Each of the two driven wheels of a small indoor robot needs a tyre that grips hard floors, yet skids without damage when the robot is blocked; that makes 200,000 a year. The wheel's rim has a radius of 8.4 mm and a width of 3.7 mm, with a bead round its middle 0.4 mm high, 1.4 mm wide at the foot and 0.8 mm at the top. The wheels swivel in a round turret, whose wall has an inside radius of 18.5 mm at the height of the axle; the rim's outer face lies 14.8 mm from the turret's axis. The axle lies about 10 mm above the floor and the roof over the wheel 10.7 mm above the axle, while the tyre carries about 1.3 N in use, and 20 N when a child leans on the robot.

TPE grips like rubber and can be injection moulded in short cycles. It is also soft enough to be stripped off the core that forms the inner groove.

- The bore has a radius of 8.15 mm, against 8.4 mm on the rim. The tyre is stretched by 3 %, which holds it without cement.
- A groove 0.4 mm deep takes the rim's bead, so the side force of a skidding wheel can't walk the tyre off.
- The outside radius is 10 mm as moulded and about 10.2 mm when stretched, which still leaves 0.5 mm under the roof.
- It is 3.5 mm wide, 0.1 mm inside the rim on each side, so the rim's edges don't push on it.
- The tread is smooth, with 0.8 mm radii at its edges so that it can slide sideways as the wheel swivels.

The part in build123d (millimetres):

```python
"""Tyre. As moulded; on its wheel it is 0.2 larger in radius, 0.9 clear of the turret's wall and 0.5 of its roof."""

import math
from build123d import *

WHEEL_R = 10
WHEEL_W = 3.7
TYRE_T, TYRE_GRIP, TYRE_BEAD = 1.6, 0.25, 0.4  # it is stretched 3% onto its wheel, whose bead lies in its groove
PLANES = {"X": Plane.YZ, "Y": Plane((0, 0, 0), (1, 0, 0), (0, -1, 0)), "Z": Plane.XY}


def outline(corners, grow=0.0):
    """A closed outline through corners (u, v) or (u, v, radius), grown outward."""
    if sum(a[0] * b[1] - b[0] * a[1] for a, b in zip(corners, corners[1:] + corners[:1])) < 0:
        corners = corners[::-1]
    spots, bends = [Vector(c[0], c[1]) for c in corners], []
    for k, corner in enumerate(corners):
        come, go = (spots[k] - spots[k - 1]).normalized(), (spots[(k + 1) % len(spots)] - spots[k]).normalized()
        spot = spots[k] + Vector(come.Y + go.Y, -come.X - go.X) * (grow / (1 + come.dot(go)))
        turn = math.atan2(come.cross(go).Z, come.dot(go))
        if len(corner) < 3:
            bends.append([spot])
            continue
        radius = max(corner[2] + math.copysign(1, turn) * grow, 0.15)
        back = radius * math.tan(abs(turn) / 2)
        bends.append([spot - come * back, spot + (go - come).normalized() * radius * (1 / math.cos(turn / 2) - 1), spot + go * back])
    edges = []
    for bend, after in zip(bends, bends[1:] + bends[:1]):
        edges += [Edge.make_three_point_arc(*bend)] if len(bend) == 3 else []
        edges.append(Edge.make_line(bend[-1], after[0]))
    return Wire(edges)


def turned(axis, profile):
    """A profile of (radius, place along the axis) revolved about Y or Z."""
    section = Face(outline([(-c[0], *c[1:]) for c in profile]))
    return Solid.revolve(section, 360, Axis.Y) if axis == "Y" else Solid.revolve(PLANES["Y"] * section, 360, Axis.Z)


def rim_bead(r):
    middle = WHEEL_W / 2
    return [(r, middle - 0.7), (r + TYRE_BEAD, middle - 0.4), (r + TYRE_BEAD, middle + 0.4), (r, middle + 0.7)]


r = WHEEL_R - TYRE_T - TYRE_GRIP
with BuildPart() as tyre:
    add(turned("Z", [(r, 0.1), (WHEEL_R, 0.1, 0.8), (WHEEL_R, WHEEL_W - 0.1, 0.8), (r, WHEEL_W - 0.1), *rim_bead(r)[::-1]]))

result = tyre.part
```
